Design the floor of a welded machine body that weighs 850 kg complete. Datum: x from the centre line, y from the body's front, in mm.

- Corner posts 31.75 (x) by 50.8 (y) run through floor level. Their outer faces are at x ±325.24; they span y 4.76 to 55.56 and 1269.2 to 1320. Skin plates close the body at x ±325.24 and y 4.76.
- Castors underneath: centres x ±282, y 232 and 1105. Top plate 84 x 100, four M8 holes at 60 (x) by 80 (y). The wheel swivels, and stands 38 mm off the centre. On a rough floor the body can rock onto two diagonal ones, 4.2 kN each.
- On top: cable ducts, M4 at x ±255, y 240, 680 and 1120; a door switch, M4 at x 209 and 231, y 27.5.
- Through the floor: G1/4 air connectors from both sides at (-194, 140); 7.94 mm cable bars at (±283, 90).
- The bare floor plate must be liftable by M12 eye bolts.

60 a year.

When the machine is rolled, its weight passes through this plate to the castors, most of it from the posts. A castor's centre is up to 204 mm from its post, and its wheel can stand 38 mm further out, at 242 mm. If a strip as wide as the castor's plate takes the bending alone, 4,170 N x 242 mm on 84 x 25.4² / 6 gives 112 MPa. A 12.7 plate would see 447 MPa, above the yield of S235, so I use 25.4 mm.

That thickness also takes blind M8 threads 15 mm deep for the castors, so no nuts stand on the deck. The air connectors share one G1/4 thread cut right through.

Corner notches of 31.75 x 50.8 let the posts pass and be welded to the plate. Two M12 threads on the centre line, at y 330 and 990, take the eye bolts. They are for the bare plate, 169 kg. An M12 eye bolt carries 340 kg in a straight pull, so the 850 kg machine must never be hung from these two.

The outline is plasma-cut, since it only meets welds. The holes are drilled and tapped afterwards, and the plate is coated with the body.

The part in FreeCAD (millimetres):

```python
"""Floor plate."""

import FreeCAD as App
import Part
from FreeCAD import Vector

Z = Vector(0, 0, 1)


def both(half, middle=0):
    return middle - half, middle + half


def grid(xs, ys):
    return [(x, y) for x in xs for y in ys]


def level(points, z):
    return [(x, y, z) for x, y in points]


PLATE = 4.76
TUBE = 50.8
TUBE_W = 31.75
PITCH = {3: 0.5, 4: 0.7, 5: 0.8, 6: 1, 8: 1.25, 10: 1.5, 12: 1.75, 16: 2}
WIDTH = 660
LENGTH = 1320
HALF = WIDTH / 2
INNER = HALF - PLATE  # inside of the side plates
SPAN = INNER - TUBE_W  # inside of the posts
FLOOR_T = 25.4
CASTORS = grid(both(282), (232, 1105))
CASTOR_HOLES = grid(both(30), both(40))
CASTOR_SCREWS = [(x + dx, y + dy) for x, y in CASTORS for dx, dy in CASTOR_HOLES]
FLOOR_EYES = grid([0], both(330, LENGTH / 2))
INTERLOCK_SCREW_X = both(11)
INTERLOCK_X = 220
SWITCH_DEPTH = 27.5
LONG_DUCT_SCREWS = (-440, 0, 440)
FLOOR_DUCT_X = 255
FLOOR_DUCT_Y = 680
RISER_SEAT = 8.1
RISER_X = 283
RISER_Y = 90
AIR_PLATE = (-35, 170)
FRL = (-70, 170)
G1_4 = (13.16, 1.337)
FRL_PORT = (42, 30)
SHUT_OFF_L = 33
ELBOW_H = 14
AIR_INLET = (AIR_PLATE[0] + FRL[0] - FRL_PORT[0] - SHUT_OFF_L - ELBOW_H, AIR_PLATE[1] - FRL_PORT[1])


def prism(corners, start, end):
    points = [Vector(x, y, start) for x, y in corners]
    face = Part.Face(Part.makePolygon(points + points[:1]))
    return face.extrude(Z * (end - start))


def mirrored(half):
    """An outline that is symmetric about x = 0, from its right half."""
    return [*half, *[(-x, y) for x, y in reversed(half) if x]]


def drill(part, d, points, way, depth):
    return part.cut([Part.makeCylinder(d / 2, depth, Vector(*p), way) for p in points])


def bore(part, d, start, end, at):
    return drill(part, d, level(at, start), Z, end - start)


def tap(part, m, points, way, depth):
    """Threads; the drill goes three pitches deeper."""
    part = drill(part, m - PITCH[m], points, way, depth + 3 * PITCH[m])
    return drill(part, m, points, way, depth)


front, rear = PLATE + TUBE, LENGTH - TUBE
plate = prism(mirrored([(SPAN, PLATE), (SPAN, front), (INNER, front), (INNER, rear), (SPAN, rear), (SPAN, LENGTH)]), 0, FLOOR_T)
plate = tap(plate, 8, level(CASTOR_SCREWS, 0), Z, 15)
plate = tap(plate, 4, [(INTERLOCK_X + x, SWITCH_DEPTH, FLOOR_T) for x in INTERLOCK_SCREW_X], -Z, 8)
plate = tap(plate, 4, level(grid(both(FLOOR_DUCT_X), [FLOOR_DUCT_Y + y for y in LONG_DUCT_SCREWS]), FLOOR_T), -Z, 8)
plate = tap(plate, 12, level(FLOOR_EYES, FLOOR_T), -Z, FLOOR_T)
plate = bore(plate, G1_4[0], 0, FLOOR_T, [AIR_INLET])  # ISO 228 G1/4, for the shop's air
plate = bore(plate, RISER_SEAT, 0, FLOOR_T, grid(both(RISER_X), [RISER_Y]))

result = plate
Part.show(result)
```
